This arm carries one rotor of a folding drone and swings back against the body for packing.

Datum: pivot axis, arm's underside z 0, x toward the motor, −y side toward the nose when open; mm.

- Pivot: steel pin 2, washer at z 0. At z 7 a spring presses two lobes (radius 2.8 to 4, 0.5 deep, 40° flanks), which lie at 121° when open.
- Folds 116° counter-clockwise from above. Stops meet the sides at y ∓5.2: open out to x 9, folded out to 21.9.
- Body overhead: z 7.3 to radius 14.4, rising to 11.2 at 18.4.
- Motor: axis x 88, seat z 5.3, base 15.6, three M1.6 screws on a 12 circle; its bell, 19 across, starts at z 7.9.
- Three 0.8 wires, their plug and an antenna lead run hidden into the body.
- A cover closes the underside, with 1.4 tapping screws at x 28 and 61, seated at z 2.5.
- Thrust 1.2 N, torque 14 mN m.
- 100,000 a year.

Thrust bends the arm by 1.2 × 88 = 106 N mm at the pivot, and hands and falls will load it harder. I choose PC-ABS for toughness and mould a channel open below: it draws straight, and the wires drop in.

The beam is 10.4 mm wide with 1.2 mm walls. It is 7 mm high at the hub, to pass under the body, then steps up to 10.8 mm for stiffness. A middle rib carries the thrust to a tube round the pin. The bore is reamed to 2.03 mm, since play there shows at the rotor.

The hub's skirt is open toward the body, so the wires can leave while the arm turns. Ribs back the side that meets the open stop.

Each pair of notches lies 0.3 mm past its stop, so the lobes ride on one flank and press the arm home.

The motor pod is 21 mm across. Its rim ends at z 7.5, 0.4 mm under the bell, and its deck has a window for the plug.

CAD program (CadQuery, mm):

```python
"""Front left arm."""

import math
import cadquery as cq

WALL = 1.2
DRAFT, ROUND_DRAFT = 0.7, 1.3
SHUT_OFF = 3  # the lean of a notch's edges, where cavity and core shut on each other
COVE, RIB_ROOT = WALL / 2, WALL / 4  # radii of inside corners: between walls, and at the foot of a rib
PLAY = 0.1
BLEND = 0.6
LEAD_IN = 0.3
PILOT = 1.1
BOSS = 3.4
SIDES = (1, -1)
SWEEP = 31  # an open arm stands this far from square
ARM = 88  # hinge to motor
FOLD = 116
ARM_W, ARM_H, HUB_H = 10.4, 10.8, 7
HUB_T, STOP_REACH = 1.9, 9  # the top of the hub; from the hinge to where the open arm bears on the body
HUB_WINDOW = (72, 120, 165, 212)
STEP_BACK, STEP_RUN, STEP_POINT = 65, 4, 4  # the arrow-shaped step: from the motor, its ramp, its point
POD_D, POD_H, DECK_Z = 21, 7.5, 5.3
COVER_SCREWS = (27, 60)  # from the motor
CUP_D, CUP_H = 4.9, 2.5  # sinks a screw's head
PLUG_WINDOW = (5.6, 4.4)  # in the deck, for the motor's plug: from the motor, and half its width
BASE_D = 15.6
MOUNT_CIRCLE = 12
MOUNT_CLEAR = 1.9
BEARING_D = 5
PIN_D = 2
HUB_BORE = PIN_D + 0.03
CAM_L = 9
CAM_LIFT, CAM_RIDE, LOBE_ROOT, LOBE_TIP, LOBE_FLANK = 0.5, 0.25, 2.8, 0.5, 40  # a lobe rests CAM_RIDE up its flank, which takes up the play


def tan(degrees):
    return math.tan(math.radians(degrees))


def polar(radius, degrees):
    return radius * math.cos(math.radians(degrees)), radius * math.sin(math.radians(degrees))


def rect(x0, x1, y0, y1):
    (x0, x1), (y0, y1) = sorted((x0, x1)), sorted((y0, y1))
    return [(x0, y0), (x1, y0), (x1, y1), (x0, y1)]


def outline(corners, inset=0.0, z=0.0):
    """A closed wire through corners (x, y), given anticlockwise, moved inward by inset."""
    points, count = [cq.Vector(x, y, z) for x, y in corners], len(corners)
    ways = [(points[(k + 1) % count] - points[k]).normalized() for k in range(count)]
    tips = []
    for k in range(count):
        a, b = ways[k - 1], ways[k]
        tips.append(points[k] + (b - a) * (inset / a.cross(b).z))
    return cq.Wire.makePolygon(tips, close=True)


def prism(corners, z0, z1, inset=0.0, draft=DRAFT):
    """An outline drawn at z0 and drawn up to z1, narrowing by the draft."""
    wires = [outline(corners, inset, z0), outline(corners, inset + (z1 - z0) * tan(draft), z1)]
    return cq.Workplane(obj=cq.Solid.makeLoft(wires, True))


def peg(x, y, d, z0, z1, draft=ROUND_DRAFT):
    """A round boss or hole, d across at z0, narrowing toward z1 by the draft."""
    height = z1 - z0
    if not draft:
        return cq.Workplane("XY", origin=(x, y, z0)).circle(d / 2).extrude(height)
    return cq.Workplane(obj=cq.Solid.makeCone(d / 2, d / 2 - height * tan(draft), height, cq.Vector(x, y, z0)))


def box(x0, x1, y0, y1, z0, z1):
    return cq.Workplane("XY", origin=(x0, y0, z0)).box(x1 - x0, y1 - y0, z1 - z0, centered=False)


def arm_outer(depth=0.0):
    """Hub, beam and motor pod, up to just over the arm's height."""
    lean = 2 * tan(ROUND_DRAFT)
    beam = prism(rect(-5, ARM, -ARM_W / 2, ARM_W / 2), -1, ARM_H + 1, depth - tan(DRAFT)).intersect(box(0, ARM - 3, -9, 9, -1, 20))
    hub = peg(0, 0, ARM_W - 2 * depth + lean + 0.3, -1, ARM_H + 1)
    pod = peg(ARM, 0, POD_D - 2 * depth + lean, -1, ARM_H + 1)
    return beam, hub, pod


def arm_top(depth=0.0):
    """All that lies under the arm's top: low at the hub, up the arrow-shaped step, and down again round the motor."""
    step = ARM - STEP_BACK + depth * 0.4
    low, high = HUB_H - depth, ARM_H - depth
    arrow = [(step - STEP_POINT, 0), (step + STEP_POINT * 0.5, -ARM_W * 0.75), (ARM + 20, -ARM_W * 0.75),
             (ARM + 20, ARM_W * 0.75), (step + STEP_POINT * 0.5, ARM_W * 0.75)]
    rise = cq.Workplane(obj=cq.Solid.makeLoft([outline([(x - STEP_RUN, y) for x, y in arrow], 0, low), outline(arrow, 0, high)], True))
    dish = peg(ARM, 0, POD_D + depth * 0.8, POD_H - depth, POD_H - depth + 4.5, -math.degrees(math.atan(4 / 4.5)))
    pod = box(ARM - 20, ARM + 20, -15, 15, -2, POD_H - depth)
    return (
        box(-9, ARM + 20, -15, 15, -2, low)
        .union(rise)
        .union(pod)
        .cut(dish)
        .cut(box(ARM, ARM + 30, -16, 16, POD_H - depth, 20))
    )


def arm_room():
    """The channel for the wires, open below"""
    beam, hub, pod = arm_outer(WALL)
    beam = beam.intersect(arm_top(WALL))
    pod = pod.intersect(box(0, 120, -15, 15, -1, DECK_Z - WALL))
    under_hub = box(-9, 9, -9, 9, -1, HUB_H - HUB_T)
    neck, hub = beam.intersect(under_hub), hub.intersect(under_hub)
    channel = (
        beam.edges()
        .filter(lambda e: min(abs(v.Center().y) for v in e.Vertices()) > ARM_W / 4 and e.BoundingBox().zmin > DECK_Z)
        .fillet(COVE)
        .cut(peg(ARM, 0, BASE_D + 1.4, DECK_Z - WALL, 20, -SHUT_OFF))
        .cut(box(-9, 9, -9, 9, -2, 20))
    )
    neck = neck.faces(">Z").edges().filter(lambda e: 1 < e.Center().x < 8).fillet(COVE)
    hub = hub.faces(">Z").edges().fillet(COVE)
    pod = pod.faces(">Z").edges().fillet(COVE)
    return channel.union(neck).union(hub).union(pod)


def hub_window():
    """The hub's skirt is open toward the body, so that the wires lie still while the arm folds"""
    return prism([(0, 0), *(polar(9, angle) for angle in HUB_WINDOW)], -1, HUB_H - HUB_T, -2 * PLAY, SHUT_OFF)


def ridge(start, stop, depth):
    """A radial V across z = 0, its tip depth below."""
    run = (depth + 0.5) / tan(LOBE_FLANK)
    return (
        cq.Workplane("YZ", origin=(start, 0, 0))
        .polyline([(-LOBE_TIP / 2, -depth), (LOBE_TIP / 2, -depth), (LOBE_TIP / 2 + run, 0.5), (-LOBE_TIP / 2 - run, 0.5)])
        .close()
        .extrude(stop - start)
    )


def turn(body, degrees):
    return body.rotate((0, 0, 0), (0, 0, 1), degrees)


def hub_ribs():
    """They carry the stop's force from the hub's closed side to the pin"""
    spoke, back = (prism(rect(0, ARM_W / 2 - WALL / 2, -0.5, side), WALL + PLAY, HUB_H - 1, draft=-0.55) for side in (0.5, 1.1))
    return [turn(back, HUB_WINDOW[-1]), *(turn(spoke, -90).translate((x, 0, 0)) for x in (0, STOP_REACH / 2, STOP_REACH - 0.6))]


beam, hub, pod = arm_outer()
arm = beam.union(hub).union(pod).intersect(arm_top())
arm = arm.edges().filter(lambda e: e.Length() > POD_D * 2 and e.BoundingBox().zmin > DECK_Z).fillet(BLEND)
arm = arm.cut(box(-10, 120, -15, 15, -3, 0)).cut(arm_room())

seat_d = POD_D - 2 * WALL - 2 * (POD_H + 1 - DECK_Z) * tan(0.5)
seat = peg(ARM, 0, seat_d, DECK_Z, POD_H + 1, -0.5)  # for the motor
arm = arm.cut(seat.faces("<Z").edges().fillet(COVE))

for way in SIDES:  # thicker walls where the pod twists the beam
    pad = rect(ARM - 18, ARM - 8.4, way * (ARM_W / 2 - WALL - 0.6), way * (ARM_W / 2 - WALL / 2))
    arm = arm.union(
        prism(pad, WALL + PLAY, ARM_H, draft=-0.55)
        .intersect(arm_top(WALL / 2))
        .cut(peg(ARM, 0, POD_D - 2 * WALL + 0.2, DECK_Z, 20, 0))
    )

for spoke in hub_ribs():
    arm = arm.union(spoke)
arm = arm.cut(hub_window())
arm = arm.union(peg(0, 0, 4, 0, HUB_H - 1, -ROUND_DRAFT))  # tube round the pin
rib = rect(0, ARM - COVER_SCREWS[1] - CUP_D / 2 - 1.2, -0.5, 0.5)  # carries the thrust to the tube
arm = arm.union(prism(rib, WALL + PLAY, ARM_H, draft=-0.55).intersect(arm_top(WALL / 2)))

roots = [(STOP_REACH - 2.5, HUB_H - HUB_T), (STOP_REACH + 3, HUB_H - WALL), (ARM - STEP_BACK + 1, ARM_H - WALL)]
spots = [cq.Vertex.makeVertex(x, way / 2, z) for x, z in roots for way in SIDES]
edges = arm.edges().vals()
arm = arm.newObject([min(edges, key=lambda e: e.distance(spot)) for spot in spots]).fillet(RIB_ROOT)

arm = arm.cut(peg(0, 0, HUB_BORE, -1, HUB_H + 1, 0))
arm = arm.cut(peg(0, 0, PIN_D + 2 * LEAD_IN, 0, 1.5 * LEAD_IN, 45))

for turned, past in ((0, 1), (FOLD, -1)):  # detent notches, each a little past its stop
    notch = ridge(LOBE_ROOT - 0.3, CAM_L / 2, CAM_LIFT + CAM_RIDE).translate((0, past * CAM_RIDE / tan(LOBE_FLANK), HUB_H))
    for half in (0, 180):
        arm = arm.cut(turn(notch, half + 90 + SWEEP - turned))

for back in COVER_SCREWS:
    arm = arm.union(peg(ARM - back, 0, BOSS - 0.2, CUP_H, ARM_H - 0.5, -ROUND_DRAFT).intersect(arm_top(WALL / 2)))
    arm = arm.edges(cq.selectors.NearestToPointSelector((ARM - back, 0, ARM_H - WALL))).fillet(RIB_ROOT)
    arm = arm.cut(peg(ARM - back, 0, PILOT, CUP_H, CUP_H + 4.7, 0))

mount_holes = (
    cq.Workplane("XY", origin=(ARM, 0, 0))
    .polarArray(MOUNT_CIRCLE / 2, 0, 360, 3)
    .circle(MOUNT_CLEAR / 2)
    .extrude(POD_H)
)
arm = arm.cut(mount_holes).cut(peg(ARM, 0, BEARING_D + 0.4, 0, POD_H, 0))

start, half = PLUG_WINDOW
plug = box(ARM - POD_D, ARM - start, -half, half, 0, POD_H).edges("|Z").fillet(0.8)
arm = arm.cut(plug.intersect(peg(ARM, 0, POD_D - 2 * WALL - 0.3, 0, POD_H, 0)))

result = arm
```
